- Gives lift inside the flooded tail cone of an underwater vehicle, to keep its stern up. It should displace at least 0.75 kg of sea water.
- Datum: narrow end of the cone's cavity, on its axis. The cavity is 64 across at 0, 110 at 40, 137 at 68 and 155 at 92.
- It goes in from the wide end, past a fixed boss whose inner face is 73 from the axis and which begins 93 from the datum.
- A 5 mm motor cable runs through, 13 off the axis; its 15 mm plug must pass as well.
- Surrounded by sea water at up to 2.0 MPa. It never has to come out.
- 40 a year.

The lift must survive 2.0 MPa, so the foam has to be rigid and closed-cell; a soft foam would be crushed just when it is needed. So would common insulation foam, which is rigid and closed-cell too but gives way at a few tenths of a megapascal. The block must therefore be a subsea grade: rigid polyurethane rated for 300 m, which is 3.0 MPa. I turn it from block, which needs no mould at 40 a year, and bond it in.

The outside follows the cavity with 0.15 mm of room for adhesive. Towards the wide end it stops growing at radius 72.4, because the boss stands at 73 and the core has to slide past it. That leaves a plain cylindrical band 13 long.

A 40 mm bore runs right through. The cable's far side is 15.5 from the axis, so it lies free, and the plug passes easily. What remains is about 0.85 litre, which displaces 0.87 kg of sea water.

The model, in OpenSCAD:

```openscad
// Buoyancy core.
//
// x runs along the cone's axis toward its wide end; the narrow end of the cavity, the brief's datum, is at x = 122.

$fn = 192;

cone_room = [[122, 32], [162, 55], [190, 68.5], [214, 77.5]];  // the foam fills it
socket_z = -81;
socket_wall = 8;

foam_bore_r = 20;
foam_r = -socket_z - socket_wall - 0.6;  // the core passes the boss on its way in, whose inner face is socket_wall inside socket_z, 73 from the axis
foam_shoulder = 201;

foam_start = cone_room[0][0];
foam_end = cone_room[len(cone_room) - 1][0];

// corners (x, radius)
foam_section = concat(
    [[foam_start, foam_bore_r]],
    [for (i = [0 : len(cone_room) - 2]) [cone_room[i][0], cone_room[i][1] - 0.15]],
    [[foam_shoulder, foam_r], [foam_end, foam_r], [foam_end, foam_bore_r]]
);

// Revolves a section of corners (x, radius) about the x axis.
module revolve_x(section) {
    rotate([0, 90, 0])
        rotate_extrude()
            polygon([for (p = section) [p[1], p[0]]]);
}

revolve_x(foam_section);
```
